This part joins a robot's forearm tube to the reducer that rolls it. Distances run forward from the reducer's output face.

- Output: 97 mm pilot, twelve M5 threads on a 72 mm circle.
- Fixed parts behind: a 147 mm flange from −25 to −14, its screw heads to −9, a 115 mm body to −5, and a bulkhead at −25. The turning joint should be shrouded against cement dust.
- Forearm tube at +91: 116 mm spigot, 4 long; eight M6 screws on a 134 mm circle, first at 22.5°; a 6 mm dowel at radius 67, 0°.
- Cables pass in a plastic liner, 34 mm outside, whose flange has three M4 screws on a 46 mm circle.
- A 4 mm gauge pin enters radially at +6, 90°.
- Loads: 140 N m in roll, 700 N m in bending.
- 600 a year.

The drum is a cup on each side of a web. It is sand-cast in A356-T6 round a core, which saves boring it from solid, and then turned all over so that pilot and spigot seat run true.

The web is 12 mm thick. Its twelve M5 screws are tightened to 5 kN each, which puts 150 MPa under the heads. Friction then holds 12 × 5 × 0.15 × 36 = 324 N m against 140. Bending adds at most 4 × 700 / (12 × 0.072) = 3.2 kN to one screw.

Behind the web a skirt of 149 mm bore and 4.5 mm wall reaches back to 2 mm from the bulkhead. It shrouds the fixed flange with 1 mm all round.

In front, the bore is 112 mm, so a key reaches the M5 heads. The wall is 18 mm at the front and takes the M6 threads and the dowel. The web's 34 mm bore holds the liner.

CAD program (build123d, mm):

```python
"""Roll drum. z runs forward along its axis; the reducer's output face is at z = 247."""

import math
from typing import NamedTuple
from build123d import *

def facing(way, x=0, y=0, z=0):
    """The plane through a point that looks along "+x", "-y" and so on."""
    normal = [float(way[0] + "1") * (way[1] == axis) for axis in "xyz"]
    return Plane((x, y, z), x_dir=(0, 1, 0) if way[1] == "x" else (1, 0, 0), z_dir=normal)


def polar(radius, angle):
    return radius * math.cos(math.radians(angle)), radius * math.sin(math.radians(angle))


def ring(diameter, count, start=0):
    return [polar(diameter / 2, start + 360 * k / count) for k in range(count)]


def grid(xs, ys):
    return [(x, y) for x in xs for y in ys]


class Screws(NamedTuple):
    """Like screws at points of the joint face `on`, which looks toward their heads; `grip` is the thickness they clamp, with a captive washer's."""

    m: int
    length: float
    grip: float
    points: list = [(0, 0)]
    on: Plane = Plane.XY
    standard: str = "ISO4762"
    washer: tuple = ()

    def at(self, on):
        return self._replace(on=on)

    @property
    def thread_depth(self):
        return math.ceil(self.length - self.grip + 2 * THREADS[self.m].pitch)

    @property
    def drill_depth(self):
        return self.thread_depth + math.ceil(2 * THREADS[self.m].pitch)


class Thread(NamedTuple):
    pitch: float
    drill: float
    clearance: float
    counterbore: float
    head: float
    key: float


THREADS = {
    3: Thread(0.5, 2.5, 3.4, 6.5, 5.5, 2.5), 4: Thread(0.7, 3.3, 4.5, 8, 7, 3), 5: Thread(0.8, 4.2, 5.5, 10, 8.5, 4),
    6: Thread(1, 5, 6.6, 11, 10, 5), 8: Thread(1.25, 6.8, 9, 15, 13, 6), 10: Thread(1.5, 8.5, 11, 18, 16, 8),
    12: Thread(1.75, 10.2, 13.5, 20, 18, 10), 16: Thread(2, 14, 17.5, 26, 24, 14), 20: Thread(2.5, 17.5, 22, 40, 30, 17),
}
LEAD_IN = 0.5  # chamfer on seats, spigots and shaft ends
PRESS = 0.02
SHOULDER_X, SHOULDER_Z = 160, 520
ARM_LENGTH = 980
LIMITS = {"A1": (-180, 180), "A2": (-95, 155), "A3": (-138, 175), "A4": (-200, 200), "A5": (-140, 140), "A6": (-360, 360)}
ROLL_FLANGE = 147
ROLL_OUTPUT = 97
ROLL_OUTPUT_AT = 25


class Buffers(NamedTuple):
    """Two polyurethane blocks on steel plates, screwed to the radial faces of a lug on the lower arm; they meet an anvil cast on the next link.

    `x`: the joint along the arm. `angles`: of the two faces. `sweep`: how far they have turned in the next link when they touch.
    `radii`, `lug`: how far the blocks and the lug reach. `top`: the lug's y. `cutter`: the end mill of the seats.
    """

    x: float
    angles: tuple
    sweep: tuple
    radii: tuple
    lug: tuple
    top: float
    high: float
    long: float
    screws: Screws
    cutter: float
    hardness: str

    @property
    def wide(self):
        return self.radii[1] - self.radii[0]

    @property
    def seats(self):
        middle, ways = sum(self.radii) / 2, [polar(1, angle) for angle in self.angles]
        return [Plane((self.x + middle * x, self.top - self.high / 2, middle * z), (x, 0, z), (-side * z, 0, side * x)) for side, (x, z) in zip((-1, 1), ways)]


class PinHole(NamedTuple):
    """A reamed hole below the face `on`."""

    on: Plane
    diameter: float
    depth: float


FOOT_PAD = 6
BASE_DRUM = [(0, FOOT_PAD), (212, FOOT_PAD), (208, 172, 28), (140, 192, 8), (138, 230, 4), (0, 230)]
DECK_Z = 305
TOP_LUG_Y = (-7, 58)
ARM_INNER = -94
BUFFERS = {
    2: Buffers(0, (3, 33), (89 - LIMITS["A2"][1], 91 - LIMITS["A2"][0]), (122, 174), (122, 174), -25, 62, 44, Screws(6, 14, 4, grid((-14, 14), (0,))), 20, "60 Shore D"),
    3: Buffers(ARM_LENGTH, (180, 190), (LIMITS["A3"][0] - 0.5, LIMITS["A3"][1] + 0.5), (132, 188), (122, 204), -88, 22, 29, Screws(5, 10, 3, grid((-8, 12), (0,))), 12, "95 Shore A"),
}
ELBOW_FRONT = 204
ELBOW_HALF = 76
BULKHEAD_T = 18
DOWEL = (6, 16)
ROLL_X = ELBOW_FRONT + BULKHEAD_T
DRUM_REAR, DRUM_FRONT, DRUM_RADII, DRUM_WEB, DRUM_SEAT = ROLL_X + 2, 338, (79, 76), 12, 116
DRUM_FACE = ROLL_X + ROLL_OUTPUT_AT
DRUM_SCREWS = Screws(5, 20, DRUM_WEB, ring(72, 12), facing("+z", z=DRUM_FACE))
LINER_D = 34
LINER_SCREWS = Screws(4, 10, 4, ring(46, 3), facing("+z", z=DRUM_FACE + DRUM_WEB), "ISO7380")
SPIGOT = 4
FOREARM_SCREWS = Screws(6, 20, 8, ring(134, 8, 22.5), facing("+z", z=DRUM_FRONT))
DRUM_DOWEL = [(67, 0)]
FORK_HALF = 52
BODY_R = 48
BODY_HALF = 40
TOOL_SPIGOT = 50
GAUGE = 8
SMALL_GAUGE = 4
ZERO_1, ZERO_2, ZERO_3, ZERO_5 = (138, -50), (131, 20), polar(104, -70), 43.5  # radius and angle in the turret; x and z in lower arm and elbow; radius
ZERO_HOLES = {
    "Base": [PinHole(facing("+z", *polar(ZERO_1[0], ZERO_1[1] + 90), BASE_DRUM[-1][1]), GAUGE, 16)],
    "Turret": [PinHole(facing("+z", *polar(*ZERO_1), DECK_Z + 5), GAUGE, 78), PinHole(facing("-y", SHOULDER_X - ZERO_2[1], TOP_LUG_Y[0], SHOULDER_Z + ZERO_2[0]), GAUGE, 68)],
    "Lower arm": [PinHole(facing("+y", ZERO_2[0], BUFFERS[2].top, ZERO_2[1]), GAUGE, 16), PinHole(facing("+y", ARM_LENGTH + ZERO_3[1], ARM_INNER, -ZERO_3[0]), GAUGE, 14)],
    "Elbow housing": [PinHole(facing("-y", ZERO_3[0], -ELBOW_HALF, ZERO_3[1]), GAUGE, 34)],
    "Bulkhead": [PinHole(facing("+y", 0, 265, BULKHEAD_T / 2), SMALL_GAUGE, 8)],
    "Roll drum": [PinHole(facing("+y", 0, DRUM_RADII[0], DRUM_FACE + DRUM_WEB / 2), SMALL_GAUGE, 8)],
    "Wrist fork": [PinHole(facing("+y", 0, FORK_HALF, ZERO_5), SMALL_GAUGE, 12)],
    "Wrist body": [PinHole(facing("+y", 0, BODY_HALF, ZERO_5), SMALL_GAUGE, 8), PinHole(facing("+z", z=BODY_R), SMALL_GAUGE, 8)],
    "Tool flange": [PinHole(facing("+y", 0, TOOL_SPIGOT / 2, 3.5), SMALL_GAUGE, 8)],
}


def outline(corners):
    """A face through corners (x, y), or (x, y, radius) where they are rounded."""
    turn = sum(a[0] * b[1] - a[1] * b[0] for a, b in zip(corners, [*corners[1:], corners[0]]))
    with BuildSketch() as face:
        Polygon(*[c[:2] for c in (corners if turn > 0 else corners[::-1])], align=None)
        for x, y, radius in (c for c in corners if len(c) == 3):
            fillet(face.vertices().sort_by_distance((x, y, 0))[0], radius)
    return face.sketch


def turned(corners, on=Plane.XY):
    """A solid of revolution about the plane's normal, through corners (radius, height)."""
    with BuildPart() as part:
        with BuildSketch(Plane(on.origin, on.x_dir, -on.y_dir)) as section:
            add(outline(corners))
        revolve(section.sketch, Axis(on.origin, on.z_dir))
    return part.part


def rod(diameter, start, end, on=Plane.XY):
    return turned([(0, start), (diameter / 2, start), (diameter / 2, end), (0, end)], on)


def bored(steps, on):
    """A stepped bore below a face, from steps (diameter, depth), with a lead-in at its mouth."""
    mouth = steps[0][0] / 2 + LEAD_IN
    corners, top = [(0, 0), (mouth, 0)], LEAD_IN
    for diameter, depth in steps:
        corners += [(diameter / 2, -top), (diameter / 2, -depth)]
        top = depth
    return turned([*corners, (0, -top)], on)


def at_points(tool, points, on=Plane.XY):
    return [tool.moved(on.location * Pos(x, y)) for x, y in points]


def drill_point(diameter, depth):
    return [(diameter / 2, -depth), (0, -depth - 0.3 * diameter)]


def drilled(diameter, depth, points, on=Plane.XY):
    return at_points(turned([(0, 0), (diameter / 2, 0), *drill_point(diameter, depth)]), points, on)


def reamed(diameter, depth, points, on=Plane.XY):
    """Blind H7 holes; the drill runs 1 deeper than the reamer."""
    r = diameter / 2
    return at_points(turned([(0, 0), (r, 0), (r, -depth), (r - 0.1, -depth), *drill_point(diameter - 0.2, depth + 1)]), points, on)


def dowel_holes(size, points, on, tight=False):
    """For half a dowel: tight in the piece that keeps it, and H7 and 1 deeper in the other."""
    diameter, length = size
    return reamed(diameter - PRESS, length / 2, points, on) if tight else reamed(diameter, length / 2 + 1, points, on)


def zero_holes(piece):
    return [drilled(diameter, depth, [(0, 0)], on)[0] for on, diameter, depth in ZERO_HOLES[piece]]


def tapped(screws, through=0):
    """The screws' threads below their joint face: blind, or through so much metal."""
    r, drill, depth = screws.m / 2, THREADS[screws.m].drill, screws.thread_depth
    hole = rod(screws.m, -through, 0) if through else turned([(0, 0), (r, 0), (r, -depth), (drill / 2, -depth), *drill_point(drill, screws.drill_depth)])
    return at_points(hole, screws.points, screws.on)


def cleared(screws, sunk=0):
    """The screws' clearance holes above their joint face, counterbored so far above the heads' seats."""
    size, grip = THREADS[screws.m], screws.grip
    head = [(size.counterbore / 2, grip), (size.counterbore / 2, grip + sunk)] if sunk else []
    return at_points(turned([(0, 0), (size.clearance / 2, 0), (size.clearance / 2, grip), *head, (0, grip + sunk)]), screws.points, screws.on)


def cut(*tools):
    """Takes solids, or lists of them, from the part that is being built."""
    for tool in tools:
        add(tool, mode=Mode.SUBTRACT)


DRUM_BORES = [(ROLL_FLANGE + 2, DRUM_FACE - 3 - DRUM_REAR), (ROLL_OUTPUT, DRUM_FACE - DRUM_REAR), (LINER_D, DRUM_FACE + DRUM_WEB - DRUM_REAR)]
DRUM_FRONT_BORES = [(DRUM_SEAT, SPIGOT + 1), (DRUM_SEAT - 4, DRUM_FRONT - DRUM_FACE - DRUM_WEB)]

with BuildPart() as drum:
    add(turned([(0, DRUM_REAR), (DRUM_RADII[0], DRUM_REAR), (DRUM_RADII[0], DRUM_FACE + DRUM_WEB), (DRUM_RADII[1], DRUM_FRONT), (0, DRUM_FRONT)]))
    cut(bored(DRUM_BORES, facing("-z", z=DRUM_REAR)), bored(DRUM_FRONT_BORES, FOREARM_SCREWS.on))
    cut(cleared(DRUM_SCREWS), tapped(FOREARM_SCREWS), tapped(LINER_SCREWS, through=DRUM_WEB))
    cut(dowel_holes(DOWEL, DRUM_DOWEL, FOREARM_SCREWS.on, tight=True), zero_holes("Roll drum"))

result = drum.part
```
